- Sits on the two posts of a robot's camera mast and is the fixed half of the camera's tilt hinge.
- Datum: the posts' top faces, midway between them; y rearward.
- Posts: 10 mm in diameter, 22 mm apart across the robot, each tapped M4.
- The camera has two lugs, 6 mm apart, 3.5 mm thick and 13 mm wide, with an M4 pivot screw that clamps them for friction (0.5 N m). The pivot is at y = 0, 17.5 mm up.
- The camera's flat underside is 8 mm above the pivot and, between the lugs, runs from 14 mm in front to 12 mm behind.
- It tilts 20 degrees each way by hand and must stop there, without marking its case.
- Load: 150 N pushed rearward on the camera's front, 18 mm ahead of the pivot and 20.5 mm above it when level.
- 60 a year, indoors.

The cap joins the posts, gives the lugs something to grip, and stops the tilt. One milled piece of 6061-T6 does all three, with no loose stop pins.

The base is a 34 x 14 mm slot shape, 4 mm thick, with two clearance holes for the posts' screws. A 6 mm tongue rises between the lugs, so the pivot screw draws them onto it. Small chamfers at its top lead the lugs on.

The tongue's top slopes at 20 degrees to front and rear, 8 mm from the pivot, so the camera lies flat on a face at each end of its travel, not on an edge.

A push tips the camera backward, so the tongue reaches 14 mm behind the pivot and only 7 mm in front. On the stop, the camera's front is 25.4 mm above the pivot: 150 x 25.4 = 3.8 N m, less 0.5 of friction. Spread over 10.5 x 6 mm, that peaks at about 12 MPa, gentle on the case.

Tongue, slopes and outline are cut from above in one set-up, and the pivot hole is drilled in a jig.

The part in build123d (millimetres):

```python
"""Mast cap. Joins the posts. The camera tilts on its tongue until it lies flat on a stop face; the long rear one takes a push of 150 N with about 12 MPa."""

import math
from build123d import *

def sin(angle):
    return math.sin(math.radians(angle))


def cos(angle):
    return math.cos(math.radians(angle))


CLEAR = {2.5: 2.8, 3: 3.4, 4: 4.5, 5: 5.5}
LEAD_IN = 0.5
POST_X = 11
CAP_Z = 164
CAP, TONGUE, PIVOT_Z = (34, 14, 4), 6, 181.5
CAMERA = (180, 35, 25)
CAMERA_RISE = 20.5
PIVOT_HOLE = 4.1
TILT = 20
TONGUE_TOP, TONGUE_BACK, TONGUE_FILLET = 7, 14, 6  # above and behind the pivot
STOP_DISTANCE = CAMERA_RISE - CAMERA[2] / 2  # from the pivot to the camera's underside
RIDGE_Y = (STOP_DISTANCE - TONGUE_TOP * cos(TILT)) / sin(TILT)  # where the tongue's two stop faces begin
UP = (0, 0, 1)
DOWN = (0, 0, -1)
FLIP = Rot(180, 0, 0)


def seats(points, z, way=UP):
    """Places of screw heads on a level face; the heads point the given way."""
    return [Pos(x, y, z) * (FLIP if way == DOWN else Location()) for x, y in points]


def both(*points):
    """Points on the left, and their images on the right."""
    return [(side * x, y) for side in (1, -1) for x, y in points]


def upright(x, y, turn):
    """An upright plane, turned from the front (-y) toward +x: x along it, y up, z outward."""
    return Location(Plane((x, y, 0), (cos(turn), sin(turn), 0), (sin(turn), -cos(turn), 0)))


def outline(plane, points):
    """A polygon on a plane; a third number rounds that corner."""
    with BuildSketch() as shape:
        Polygon(*[p[:2] for p in points], align=None)
        for x, y, radius in (p for p in points if len(p) == 3):
            fillet(shape.vertices().sort_by_distance((x, y, 0))[0], radius)
    return plane * shape.sketch


def panel(plane, points, thickness):
    """Adds a plate of this outline on a plane."""
    extrude(outline(plane, points), thickness, dir=plane.z_dir)


def pierce(places, diameter, reach=6):
    """Holes through the part at these places."""
    with Locations(*places):
        Cylinder(diameter / 2, 2 * reach, mode=Mode.SUBTRACT)


def stop_face(y):
    """The height of the tongue's stop faces above the cap's underside."""
    return PIVOT_Z - CAP_Z + (STOP_DISTANCE - abs(y) * sin(TILT)) / cos(TILT)


half, front, top = TONGUE / 2, -CAP[1] / 2, stop_face(RIDGE_Y)
with BuildPart() as cap:
    with BuildSketch() as base:
        SlotOverall(*CAP[:2])
        Rectangle(TONGUE, TONGUE_BACK, align=(Align.CENTER, Align.MIN))
        fillet(base.vertices().sort_by_distance((0, -front, 0))[:2], TONGUE_FILLET)
    extrude(amount=CAP[2])
    panel(Plane.YZ.offset(-half), [(front, 0), (TONGUE_BACK, 0), *[(y, stop_face(y)) for y in (TONGUE_BACK, RIDGE_Y, -RIDGE_Y, front)]], TONGUE)
    for side in (1, -1):  # lead-in for the lugs
        extrude(outline(Plane.XZ, [(side * half, top - LEAD_IN), (side * half, top), (side * (half - LEAD_IN), top)]), TONGUE_BACK, both=True, mode=Mode.SUBTRACT)
    pierce([upright(0, 0, 90) * Pos(0, PIVOT_Z - CAP_Z)], PIVOT_HOLE)
    pierce(seats(both((POST_X, 0)), 0), CLEAR[4])

result = cap.part
```
